Once a motor's coils are drawn into a slot, its mouth must be shut so that no wire can reach the rotor or the earthed tooth tips. The mouth is 2.2 mm wide, from the 25 mm radius of the bore to 26.2; behind it the slot widens between parallel teeth from 4.6 mm. A paper liner 0.25 mm thick already covers the teeth down to radius 26.5. The piece is pushed in endwise with the coil over a 70 mm stack and sees 234 V and class F heat; at 18 a motor, 36,000 are used a year.

A flat strip would close the mouth but leave only an edge between wire and tooth. This wedge is therefore a U, with its round nose toward the bore and its legs inside the liner's. The legs run out to radius 30.5 and the liner ends at 26.5, so the papers lap by 4 mm, and inside the stack a leak from wire to tooth has to creep that far.

Aramid paper of 0.3 mm suits class F and is stiff enough to be pushed in with the coil. It is die cut and folded warm. The nose dips 0.25 mm into the mouth and stays 0.95 mm short of the bore. With a length of 75 mm it stands 2.5 mm out of the stack at each end, as the liner does. Round these ends a leak has only about 2.5 mm to creep, and that is the shortest way from wire to tooth.

The model, in build123d:

```python
"""Slot wedge. A U of aramid paper that shuts the slot's mouth and laps the liner's legs from inside."""

import math
from build123d import *

SHEET_T = 0.5
SHEETS = 140
SLOTS = 18
TOOTH_W = 4.6
LINER_T = 0.25
LINER_CUFF = 2.5
VARNISH_T = 0.03
WEDGE_T, WEDGE_FOLD_X, WEDGE_END = 0.3, 28.25, 30.5  # its legs lie inside the liner's: 4 of creepage from wire to tooth inside the stack
STACK_L = SHEETS * SHEET_T
SLOT_PITCH = 360 / SLOTS
WEDGE_INSET = LINER_T + 2 * VARNISH_T
WEDGE_R = WEDGE_FOLD_X * math.sin(math.radians(SLOT_PITCH / 2)) - TOOTH_W / 2 - WEDGE_INSET


def polar(r, angle, z=0.0):
    return Vector(r * math.cos(math.radians(angle)), r * math.sin(math.radians(angle)), z)


def slot_half_width(x, inset=0.0):
    """Half a slot's width at x along it, between parallel teeth."""
    half = math.radians(SLOT_PITCH / 2)
    return x * math.tan(half) - (TOOTH_W / 2 + inset) / math.cos(half)


with BuildPart() as wedge:
    with BuildSketch(Plane.XY.offset(-LINER_CUFF)):
        for inset, mode in ((0, Mode.ADD), (WEDGE_T, Mode.SUBTRACT)):
            tangent = Vector(WEDGE_FOLD_X, 0) + polar(WEDGE_R - inset, 90 + SLOT_PITCH / 2)
            half = slot_half_width(WEDGE_END, WEDGE_INSET + inset)
            with BuildLine() as rim:
                legs = Polyline((tangent.X, -tangent.Y), (WEDGE_END, -half), (WEDGE_END, half), (tangent.X, tangent.Y))
                ThreePointArc(legs @ 1, (WEDGE_FOLD_X - WEDGE_R + inset, 0), legs @ 0)
            make_face(rim.edges(), mode=mode)
    extrude(amount=STACK_L + 2 * LINER_CUFF)

result = wedge.part
```
